Stretch film is held back by a braked roller, and the roller needs a surface on which the film does not slip. The roller's steel core is 60 mm across and 522 mm long. At each end it has a collar of the same diameter, 3 mm thick, and beyond the upper collar a fixed bearing housing begins after 4 mm.

Measured from the core's lower end, the 500 mm wide film runs from 4 to 504 mm. The brake gives 5 N m, and we want at least 130 N of film pull from it. The nearest idler's surface is 63 mm from the roller's axis, and a gap of 25 mm must remain there for a finger. The film runs at up to 0.9 m/s, indoors. Please plan for 300 a year.

Film clings to soft rubber, so the cover is a natural rubber sleeve, cut to length from extruded tube and glued on. A plain tube needs no mould.

Two limits meet at the outside diameter. For 130 N from 5 N m, the radius may be 38 mm at most, and the finger gap sets the same limit: 63 - 25 = 38 mm. A wall of 5 mm makes the roller 70 mm across. The pull is then 5 / 0.035 = 143 N and the gap 28 mm, with a little left for uneven rubber.

At 526 mm, the sleeve is 4 mm longer than the core and laps 2 mm onto each collar, so the film never runs over a joint. It reaches 6 mm below the film's lower edge and 20 mm above its upper one, which allows for a film that wanders. The last 1 mm of each collar stays bare, so the rubber keeps clear of the bearing housing.

The model, in build123d:

```python
"""Roller cover. It stands on z = 0, which lies 2 mm below the core's lower end."""

import math
from build123d import *

WALL_H = 553
ROLLER_D = 70
CORE_D = 60
CUP_H = 18
ROLLER_GAP = 4
COLLAR_T = 3
STUB_COLLAR = 3
CORE_Z = STUB_COLLAR + COLLAR_T           # height of the core's lower end above the plate under the roller
CORE_L = WALL_H - CORE_Z - COLLAR_T - ROLLER_GAP - CUP_H
COVER_L = CORE_L + 4


def sin(degrees):
    return math.sin(math.radians(degrees))


def tan(degrees):
    return math.tan(math.radians(degrees))


def line(points, close=True):
    """A wire through (x, y) or (x, y, corner radius)."""
    corners = []
    for k, point in enumerate(points):
        here = Vector(*point[:2])
        if len(point) == 2 or not point[2]:
            corners.append([here])
            continue
        back, ahead = ((Vector(*points[(k + step) % len(points)][:2]) - here).normalized() for step in (-1, 1))
        half = back.get_angle(ahead) / 2
        corners.append([here + back * point[2] / tan(half), here + (back + ahead).normalized() * point[2] * (1 / sin(half) - 1), here + ahead * point[2] / tan(half)])
    edges = []
    for k, corner in enumerate(corners):
        if len(corner) == 3:
            edges.append(Edge.make_three_point_arc(*corner))
        following = corners[(k + 1) % len(corners)][0]
        if (close or k + 1 < len(corners)) and (following - corner[-1]).length > 1e-6:
            edges.append(Edge.make_line(corner[-1], following))
    return Wire(edges)


def outline(points, plane=Plane.XY):
    """A sketch with that rim, facing along the plane's normal."""
    area = sum(a[0] * b[1] - a[1] * b[0] for a, b in zip(points, [*points[1:], points[0]]))
    return plane * Face(line(points if area > 0 else points[::-1]))


def turned(points):
    """The half section of a round piece, through (diameter, z) or (diameter, z, chamfer)."""
    flat = [Vector(p[0] / 2, p[1]) for p in points]
    rim = []
    for k, (point, here) in enumerate(zip(points, flat)):
        cuts = [here + (flat[(k + step) % len(flat)] - here).normalized() * point[2] for step in (-1, 1)] if len(point) > 2 else [here]
        rim += [(c.X, c.Y) for c in cuts]
    return outline(rim, Plane.XZ)


def round_piece(points):
    with BuildPart() as part:
        revolve(turned(points), Axis.Z)
    return part.part


bore = CORE_D
outside = ROLLER_D
length = COVER_L
edge = 0

result = round_piece([(bore, 0, edge), (outside, 0, edge), (outside, length, edge), (bore, length, edge)] if edge else [(bore, 0), (outside, 0), (outside, length), (bore, length)])
```
